Fingers and stones must stay away from the 220 mm blade circle of a robotic mower, yet grass has to reach it; the guard travels up and down with the cutter, and the mower can push it against a stone with 80 N. From the disc's axis and the blades' underside, it fixes to a motor cup whose underside is at 29 mm, by three M4 threads on a 50 mm circle at 30°, 150° and 270°, with three 7.6 mm screw heads between them; it also clamps a 1.6 mm rubber flange of 62 mm bore there, against a bead of 68 mm diameter. The guard is fitted over the disc's 34 mm hub, whose top is at 21 mm, and two castors sweep 64 mm round axes 168 mm behind and 80 mm to each side. Yearly need: 20,000.

Grass must get in where a finger can't, so the edge is a comb: 90 bars 3 mm thick and about 5 mm apart, reaching 8 mm below the blades. They start 3.7 mm outside the blade circle. With 60 bars the gaps would be about 9 mm: a grown-up's finger of 12 mm stops there, but a small child's, of 8.6 mm or less, gets through and meets the blades 10 mm behind the bars' outer faces. Grass leaves of 2 to 4 mm still pass between 90 bars, though wet clippings clog such gaps sooner.

The guard is one dish with a 2.4 mm wall, injection moulded in PP-GF30. Glass matters because the bars must not bend into the blades. 80 N at the tip of one bar, 13 mm below the rim, gives 1,040 / (3 × 6.3² / 6) = 52 MPa. A stone that catches a bar from the side works on its 3 mm thickness, at about 110 MPa, and may snap it; I accept that.

The comb runs past the castors without a break. To give them 4 mm of room, three bars beside each would have to go, which would leave gaps of about 29 mm, and a finger fits through those. The program keeps 2 mm there, and no bar is left out: the castors' axes are √(168² + 80²) = 186.1 mm from the disc's, so full bars clear the sweep by 186.1 − 64 − 120 = 2.1 mm.

A 60 mm boss, 1.6 mm high, centres the rubber flange and sets its squeeze. The middle is open by 36 mm for the hub, with holes that clear the three screw heads.

CAD program (FreeCAD, mm):

```python
"""Shield."""

import math
import FreeCAD as App
import Part
from FreeCAD import Vector

RUBBER = 1.6
DISC_Y = 180
CUP_FLOOR = 29
HUB_D = 34
BLADE_MOTOR_PCD = 50
SHIELD_R = 116
SHIELD_RIM_Z = 5
GUARD_BARS, GUARD_R, GUARD_Z, GUARD_T = 90, (113.7, 120), (-8, 12), 3
CASTOR_X = 80
CASTOR_Y = 348
CASTOR_R = 40
TRAIL = 24


def circle_of(r, count, first=0, y=0):
    return [(r * math.cos(a), y + r * math.sin(a)) for a in (math.radians(first + 360 * k / count) for k in range(count))]


def outline(corners, grow=0.0):
    """A closed outline through corners (x, y, radius), grown all round."""
    points = [Vector(c[0], c[1], 0) for c in corners]
    hand = math.copysign(1, sum(a.cross(b).z for a, b in zip(points, points[1:] + points[:1])))
    arcs, edges = [], []
    for k, corner in enumerate(corners):
        a = (points[k] - points[k - 1]).normalize()
        b = (points[(k + 1) % len(points)] - points[k]).normalize()
        na, nb = [Vector(v.y, -v.x, 0) * hand for v in (a, b)]
        tip = points[k] + (na + nb) * (grow / (1 + na.dot(nb)))
        radius = max(corner[2] + grow * math.copysign(1, a.cross(b).z * hand), 0.2) if len(corner) > 2 and corner[2] else 0
        half_turn = math.acos(max(-1, min(a.dot(b), 1))) / 2
        back = radius * math.tan(half_turn)
        middle = tip + (b - a).normalize() * (radius / math.cos(half_turn) - radius)
        arcs.append((tip - a * back, middle, tip + b * back, radius))
    for (start, middle, end, radius), following in zip(arcs, arcs[1:] + arcs[:1]):
        if radius:
            edges.append(Part.Arc(start, middle, end).toShape())
        if (following[0] - end).Length > 1e-6:
            edges.append(Part.LineSegment(end, following[0]).toShape())
    return Part.Wire(edges)


def post(d, root, tip, draft=0.6, x=0, y=0):
    """A round post along z, d across at its tip and thicker toward its root; a core pin has the same shape."""
    height = tip - root
    return Part.makeCone(d / 2 + height * math.tan(math.radians(draft)), d / 2, height, Vector(x, y, root))


CASTORS = [(CASTOR_X, CASTOR_Y), (-CASTOR_X, CASTOR_Y)]
MOTOR_HOLES, SHIELD_HOLES = circle_of(BLADE_MOTOR_PCD / 2, 3, 90), circle_of(BLADE_MOTOR_PCD / 2, 3, 30)
SHIELD_TOP = CUP_FLOOR - RUBBER


def shield_body(depth=0):
    section = [(-5, SHIELD_TOP), (50, SHIELD_TOP, 8), (70, 18, 8), (SHIELD_R - 0.3, 16, 5), (SHIELD_R + 0.3, -10), (-5, -10)]
    window = Part.makePlane(200, 100, Vector(0, SHIELD_RIM_Z - (1 if depth > 0 else 0), 0))
    half = Part.Face(outline(section, -depth)).common(window).Faces[0]
    half = half.rotated(Vector(0, 0, 0), Vector(1, 0, 0), 90)
    return half.revolve(Vector(0, 0, 0), Vector(0, 0, 1), 360)


shield = shield_body().cut(shield_body(2.4))

# Guard bars reach below the blades, closer than a small child's finger: grass passes between them. All of them clear the castors' sweep by 2.
inner, outer = GUARD_R
sections = []
for z, grow in ((GUARD_Z[0], -0.2), (SHIELD_RIM_Z, 0), (GUARD_Z[1], -0.12)):
    x0, x1, y = inner - grow, outer + grow, GUARD_T / 2 + grow
    sections.append(Part.makePolygon([Vector(x1, -y, z), Vector(x1, y, z), Vector(x0, y, z), Vector(x0, -y, z), Vector(x1, -y, z)]))
bar = Part.makeLoft(sections, True, True)
tips = circle_of(outer, GUARD_BARS, 0, DISC_Y)
bars = [
    bar.rotated(Vector(0, 0, 0), Vector(0, 0, 1), 360 * k / GUARD_BARS)
    for k, tip in enumerate(tips)
    if min(math.dist(tip, castor) for castor in CASTORS) > TRAIL + CASTOR_R + 2
]
seat = Part.makeCylinder(30, RUBBER, Vector(0, 0, SHIELD_TOP))
shield = shield.multiFuse(bars + [seat]).removeSplitter()

holes = [post(HUB_D + 2, SHIELD_TOP - 3, CUP_FLOOR, 1)]
holes += [Part.makeCylinder(2.25, 10, Vector(x, y, SHIELD_TOP - 3)) for x, y in SHIELD_HOLES]
holes += [post(8.2, SHIELD_TOP - 3, CUP_FLOOR, 1, x, y) for x, y in MOTOR_HOLES]

result = shield.cut(holes)
Part.show(result)
```
